The last pinion of a small servo turns on a fixed 2 mm hardened pin and pushes with 185 N on a hardened output gear of 37 teeth, module 0.4, 20 degrees, shifted inward by 0.5 modules and with its teeth thinned by 0.03 mm for backlash, at 9.8 mm centres. It is driven by a hardened steel wheel 1.9 mm thick with a 5 mm bore, which must be fixed to it. Heights count from the top of the gear below on the same pin: the output gear lies at 0.15 to 3.45 mm, the wheel's lower face at 3.65 mm, and a brass thrust face at 5.85 mm. Expect grease, about 200 rpm, and 50,000 pieces a year.

This is the most heavily loaded pinion, so it gets the room. Twelve teeth fit the centres. Shifted out by 0.5 modules, they have a 5.98 mm tip and a 4.2 mm root, which leaves 1.08 mm of steel round the bore. Flank pressure is about 1,900 MPa at stall, and a case-hardened steel such as 16MnCr5 stands that.

The piece is 5.6 mm long and leaves 0.25 mm of axial play in all. Full teeth run for 3.6 mm and cover the output gear's 3.3 mm.

The wheel is a separate ring, because a hob could not run out against it. The teeth are therefore cut through the whole length and ground to 5.03 mm over the last 2 mm. The stubs press into the wheel's bore, and the full teeth are its shoulder. The spigot ends 0.1 mm beyond the wheel and takes the thrust.

The bore is 2.04 mm, sized before hardening. Its 0.04 mm of play allows for the quench.

The model, in CadQuery:

```python
"""Third pinion, drawn upside down: the spigot's end, uppermost on the pin, lies at z = 0."""

import math
import cadquery as cq


class Mesh:
    def __init__(self, module, pinion, wheel, shift, backlash):
        self.module = module
        self.pinion = pinion
        self.wheel = wheel
        self.shift = shift
        self.backlash = backlash


LEAD_IN = 0.3
PRESS = 0.03
MESH_4 = Mesh(0.4, 12, 37, 0.5, 0.03)
PRESSURE_ANGLE = 20
GEAR_CHAMFER = 0.1
TOPPING = 0.01  # off the pinions' tips
CENTRE_PIN_D = 2
RUNNING = 0.04  # play of the gears' bores; too small to grind, they are sized soft, and this takes up their move in the quench and their closing under the pressed wheel
PINION_3_L = 5.6
LARGE_SPIGOT = 5
SPIGOT_3_L = 2


def tip_d(module, teeth, shift):
    return module * (teeth + 2 + 2 * shift)


def pinion_d(mesh):
    return tip_d(mesh.module, mesh.pinion, mesh.shift) - 2 * TOPPING


def thinning(mesh, teeth):
    return 0 if teeth == mesh.pinion else mesh.backlash


def tooth_gaps(mesh, teeth, length):
    """The gaps of a mesh's involute pinion or wheel, with a tooth on +x."""
    module, shift = mesh.module, mesh.shift if teeth == mesh.pinion else -mesh.shift
    pressure = math.radians(PRESSURE_ANGLE)
    base_r, root_r = module * teeth / 2 * math.cos(pressure), module * (teeth / 2 - 1.25 + shift)
    start_r, tip_r = max(base_r, root_r), tip_d(module, teeth, shift) / 2
    half_tooth = (math.pi / 2 + 2 * shift * math.tan(pressure) - thinning(mesh, teeth) / module) / teeth + math.tan(pressure) - pressure

    def flank(r, side):
        roll = math.acos(min(base_r / r, 1))
        turn = math.pi / teeth - half_tooth + math.tan(roll) - roll
        return r * math.cos(turn), side * r * math.sin(turn)

    radii = [start_r + (tip_r - start_r) * k * k / 16 for k in range(5)]
    gap = cq.Workplane("XY").moveTo(*flank(root_r, 1))
    if root_r < start_r:
        gap = gap.lineTo(*flank(start_r, 1))
    gap = (
        gap.spline([flank(r, 1) for r in radii[1:]], includeCurrent=True)
        .lineTo(tip_r + module, 0)
        .lineTo(*flank(tip_r, -1))
        .spline([flank(r, -1) for r in radii[-2::-1]], includeCurrent=True)
    )
    if root_r < start_r:
        gap = gap.lineTo(*flank(root_r, -1))
    gap = gap.threePointArc((root_r, 0), flank(root_r, 1)).close().extrude(length)

    return (
        cq.Workplane("XY")
        .polarArray(0, 180 / teeth, 360, teeth)
        .eachpoint(lambda loc: gap.val().moved(loc))
    )


def turned(profile):
    """A solid of revolution about z from (radius, z) corners."""
    return cq.Workplane("XZ").polyline(profile).close().revolve(360, (0, 0, 0), (0, 1, 0))


def bore_profile(bore, length, lead):
    """From the top down, with a lead-in at each end."""
    return [(bore / 2 + lead, length), (bore / 2, length - lead), (bore / 2, lead), (bore / 2 + lead, 0)]


def pinion_profile(mesh, length, spigot, spigot_l, pin_d):
    """Spigot at z = 0, teeth above it."""
    c, r, seat = GEAR_CHAMFER, pinion_d(mesh) / 2, (spigot + PRESS) / 2
    return [(seat - c, 0), (seat, c), (seat, spigot_l), (r, spigot_l), (r, length - c), (r - c, length), *bore_profile(pin_d + RUNNING, length, LEAD_IN)]


profile = pinion_profile(MESH_4, PINION_3_L, LARGE_SPIGOT, SPIGOT_3_L, CENTRE_PIN_D)

result = turned(profile).cut(tooth_gaps(MESH_4, MESH_4.pinion, PINION_3_L))
```
